Rear body tube of a retractable scribing pen. Datum: the 10 mm shoulder that faces forward; plus is rearward.

- Ahead of 0: 7 mm of trim rings with 9 mm bores, then a grip with a 9 mm socket, 7.5 mm deep. All are 10 mm outside and joined for good.
- Latch sleeve, put in from the front: 7.6 mm across from 38 to 42, then narrowing to 6.9 at its rear face, at 43.5. It pushes rearward with up to 20 N.
- A ratchet 7.1 mm across turns and slides ahead of the sleeve.
- A 4.7 mm plunger passes through to the rear.
- Button tube, 8.4 mm outside and 7.5 inside: front end at 53, pressed forward 7 mm to a stop.
- Button spring, 7 mm outside and 6 inside: foot at 45, 3 N.
- A clip's toe slides on the 10 mm outside from 53.4 to 46.4.
- Wiped with isopropanol.
- 20,000 a year.

One lip does three jobs: it backs the latch sleeve, seats the spring and stops the button. It runs from 43.5 to 46 with a 6 mm hole, which clears the plunger. A recess 7.2 mm wide and 1 mm deep holds the spring's foot inside the button tube. The 1.5 mm left sees 20 / (π × 7.2 × 1.5) = 0.6 MPa in shear.

The piece is turned from 6063-T6 tube and anodised. From the front, a 7.7 mm passage lets sleeve and ratchet in freely. Only the last stretch is reamed, to 7.5 mm, for 0.1 mm of interference on the sleeve. The reamer stops 0.5 mm short of the lip, where the bore is 7.2 mm.

The rear bore is 8.5 mm, 0.1 mm over the button. In front, a spigot 8.92 mm across and 14 mm long carries rings and grip with 0.08 mm for glue; its wall is 0.61 mm. The tail narrows slightly and is cut at 35°.

The model, in OpenSCAD:

```openscad
// Barrel.

$fn = 96;

LENGTH = 145;
TIP_OUT = 4;
PEN_D = 10;
EDGE = 0.1;
GLUE_GAP = 0.08;
RETRACT = 5;
OVERTRAVEL = 2;
STROKE = RETRACT + OVERTRAVEL;
NOSE_L = 21;
DRILL_CONE = 0.3;  // height of a 118 degree point in diameters
GRIP_AT = TIP_OUT + NOSE_L;
GRIP_L = 33;
RING_L = 1;
SPACER_L = 5;
RING_AT = GRIP_AT + GRIP_L;
TRIM_L = 2 * RING_L + SPACER_L;
JOINT_D = 9;
JOINT_L = 7;
SPIGOT_L = JOINT_L + TRIM_L;
LEAD_IN = 0.3;
HEAD_L = 1;
SHELL_L = 26;
PLUG_AT = LENGTH - HEAD_L;
SHELL_AT = PLUG_AT - SHELL_L;
BARREL_AT = RING_AT + TRIM_L;
BARREL_L = 65.5;
SLANT = 35;
// the tail narrows toward the button
TAIL_FROM = 60;
TAIL_TO = 69;
TAIL_D = 9.3;
TAIL_ARC = 120;
// the sleeve slides freely up to its seat
BUTTON_BORE = 8.5;
PASSAGE_D = 7.7;
SEAT_D = 7.5;
SEAT_L = 5.5;
// the reamer stops short of the lip
UNREAMED_D = 7.2;
UNREAMED_L = 0.5;
LIP_D = 6;
LIP_L = 2.5;
// keeps the button spring's foot clear of the shell
RECESS_D = 7.2;
RECESS_L = 1;
LIP_AT = SHELL_AT - STROKE - LIP_L;
LIFT_AT = LIP_AT + LIP_L - RECESS_L;

spigot = (JOINT_D - GLUE_GAP) / 2;
lip = LIP_AT - BARREL_AT;
recess = LIFT_AT - BARREL_AT;
eps = 0.01;

// points of the arc from a up to b that bulges outward
function bulge(a, b, r, steps = 16) =
    let (d = b - a,
         half = asin(norm(d) / 2 / r),
         mid = atan2(-d[0], d[1]),
         centre = (a + b) / 2 - r * cos(half) * [cos(mid), sin(mid)])
    [for (i = [0:steps])
        let (t = mid + half * (2 * i / steps - 1))
        centre + r * [cos(t), sin(t)]];

module profile() {
    tail = bulge([PEN_D / 2, TAIL_FROM], [TAIL_D / 2, TAIL_TO], TAIL_ARC);
    polygon(concat(tail, [
        [BUTTON_BORE / 2, TAIL_TO],
        [BUTTON_BORE / 2, lip + LIP_L],
        [LIP_D / 2, lip + LIP_L],
        [LIP_D / 2, lip],
        [UNREAMED_D / 2, lip],
        [UNREAMED_D / 2, lip - UNREAMED_L],
        [SEAT_D / 2, lip - UNREAMED_L],
        [SEAT_D / 2, lip - SEAT_L],
        [PASSAGE_D / 2, lip - SEAT_L - (PASSAGE_D - SEAT_D) * DRILL_CONE],
        [PASSAGE_D / 2, -SPIGOT_L],
        [spigot - EDGE, -SPIGOT_L],
        [spigot, LEAD_IN - SPIGOT_L],
        [spigot, 0],
        [PEN_D / 2 - EDGE, 0],
        [PEN_D / 2, EDGE]
    ]));
}

module barrel() {
    difference() {
        rotate_extrude() profile();
        translate([0, 0, recess])
            cylinder(d = RECESS_D, h = RECESS_L + eps);
        // slanted end
        translate([0, 0, BARREL_L])
            rotate([-SLANT, 0, 0])
                translate([-PEN_D, -PEN_D, 0])
                    cube(2 * PEN_D);
    }
}

barrel();
```
